Design the right-hand end of the X axis that carries the autosampler's needle arm. Datum: the vertical plane of the two guide rods, and the chassis floor; y back, z up.

The plate holds the ends of two 10 mm h6 rods at z 37 and 157, and the screw's locating bearing (5 × 16 × 5) at z 97. A size-17 stepper sits inboard at (50, 97), with 22 mm pilot and M3 threads on a 31 mm square; its belt runs outboard to the screw and needs tensioning. An aluminium back wall meets the inner face with M4 threads at y 19, z 20, 92 and 164. The floor has 3.4 mm holes at y −46 and 16.

The screw pushes with up to 90 N. The needle's load puts 36 N on each rod, in opposite directions along y. Dry, room temperature, 2,000 a year.

Parallel rods and screw decide whether the slide runs freely, so their seats must be bored in one set-up. The outline does not matter much. Hence 6 mm aluminium plate: laser cut to shape, then milled only where it counts.

The rods' couple is 36 N × 120 mm = 4.3 N m in the plate's plane. The upright is 42 mm wide, and even through a rod hole the stress is about 3 MPa. A foot runs forward so that the two floor screws stand 62 mm apart; they enter M3 threads tapped 8 mm into the lower edge.

Rod holes are reamed 0.04 mm under size and hold the rods by press fit. The bearing's seat is 5 mm deep and leaves a 1 mm lip, which takes 90 N at about 2 MPa of shear. The lip holds outward only. Inward, the outer ring is held by retaining compound, for which the seat is bored 0.03 mm over size; 90 N shears it at 0.4 MPa, a light load for it.

A wing carries the motor. Its pilot and screw holes are 0.8 mm oversize, so the motor can be shifted to tension the belt.

The model, in FreeCAD:

```python
"""Right end plate. The brief's datum lies at y = 56 (the rods' plane) and z = 8 (the chassis floor); the inner face is at x = 134, and +x points outboard."""

import math
import FreeCAD as App
import Part
from FreeCAD import Vector


def square(pitch, centre=(0, 0)):
    return [(centre[0] + a * pitch / 2, centre[1] + b * pitch / 2) for a in (-1, 1) for b in (-1, 1)]


FLOOR = 8
PLATE_T = 6
RIGHT_PLATE_X = 134
ROD_D, X_RODS, X_SPINDLE, X_MOTOR = 10, [(56, 45), (56, 165)], (56, 105), (106, 105)
BACK_PORTS = [(75, 28), (75, 100), (75, 172)]
PLATE_FEET_Y = (10, 72)
MOTORS = {17: dict(side=42.3, length=34, pitch=31)}  # NEMA frames
MOTOR_PILOT = 22
PITCH = {3: 0.5}
DRILL_POINT, LEAD_IN = 140, 0.3
PRESS = 0.04
BONDED = 0.03


def corners(outline):
    """Each corner with its radius, the directions in and out, and the angle that it turns to the left."""
    spots = [Vector(c[0], c[1], 0) for c in outline]
    for k, c in enumerate(outline):
        a = (spots[k] - spots[k - 1]).normalize()
        b = (spots[(k + 1) % len(spots)] - spots[k]).normalize()
        yield spots[k], c[2], a, b, math.atan2(a.cross(b).z, a.dot(b))


def face(x, outline):
    runs = []
    for p, r, a, b, turn in corners(outline):
        reach = r * math.tan(abs(turn) / 2)
        middle = p + (b - a).normalize() * (r * (1 / math.cos(turn / 2) - 1))
        runs.append([Vector(x, q.x, q.y) for q in (p - a * reach, middle, p + b * reach)])
    edges = []
    for (start, middle, end), (onward, _, _) in zip(runs, runs[1:] + runs[:1]):
        edges.append(Part.Arc(start, middle, end).toShape())
        edges.append(Part.LineSegment(end, onward).toShape())
    return Part.Face(Part.Wire(edges))


def drill(d, spot):
    """A plain hole through the plate."""
    return [Part.makeCylinder(d / 2, PLATE_T, Vector(RIGHT_PLATE_X, *spot), Vector(1, 0, 0))]


def seat(d, spot, depth=PLATE_T):
    """A bored or reamed hole from the inner face, with a lead-in."""
    way = Vector(1, 0, 0)
    return [
        Part.makeCone(d / 2 + LEAD_IN, d / 2, LEAD_IN, Vector(RIGHT_PLATE_X, *spot), way),
        Part.makeCylinder(d / 2, depth - LEAD_IN, Vector(RIGHT_PLATE_X + LEAD_IN, *spot), way),
    ]


def tap(d, depth, x, y):
    """A blind tapped hole, up from the floor, with its pilot drill ahead of it."""
    core, deep = d - PITCH[d], depth + 2 * PITCH[d]
    tip = core / 2 / math.tan(math.radians(DRILL_POINT / 2))
    return [
        Part.makeCylinder(d / 2, depth, Vector(x, y, FLOOR)),
        Part.makeCylinder(core / 2, deep - depth, Vector(x, y, FLOOR + depth)),
        Part.makeCone(core / 2, 0, tip, Vector(x, y, FLOOR + deep)),
    ]


def motor_holes(frame, centre, setting=0.8):
    """setting: how far the motor can be shifted to tension its belt."""
    tools = seat(MOTOR_PILOT + setting, centre)
    for spot in square(MOTORS[frame]["pitch"], centre):
        tools += drill(3 + setting, spot)
    return tools


def bearing_holes(centre, width=5):
    """A seat for 625 bearings, and the way through behind it."""
    return seat(16 + BONDED, centre, width) + drill(12, centre)


END_PLATE = [(0, FLOOR, 1), (84, FLOOR, 1), (84, 182, 4), (42, 182, 8), (42, 34, 8), (0, 20, 4)]
MOTOR_END_PLATE = [*END_PLATE[:2], (84, 70, 6), (130, 82, 4), (130, 129, 4), (84, 129, 4), *END_PLATE[2:]]

RIGHT_PLATE_HOLES = []
for spot in X_RODS:
    RIGHT_PLATE_HOLES += seat(ROD_D - PRESS, spot)
RIGHT_PLATE_HOLES += bearing_holes(X_SPINDLE)
for spot in BACK_PORTS:
    RIGHT_PLATE_HOLES += drill(4.5, spot)
for y in PLATE_FEET_Y:
    RIGHT_PLATE_HOLES += tap(3, 8, RIGHT_PLATE_X + PLATE_T / 2, y)
RIGHT_PLATE_HOLES += motor_holes(17, X_MOTOR)

plate = face(RIGHT_PLATE_X, MOTOR_END_PLATE).extrude(Vector(PLATE_T, 0, 0))
for tool in RIGHT_PLATE_HOLES:
    plate = plate.cut(tool)

result = plate.removeSplitter()
Part.show(result)
```
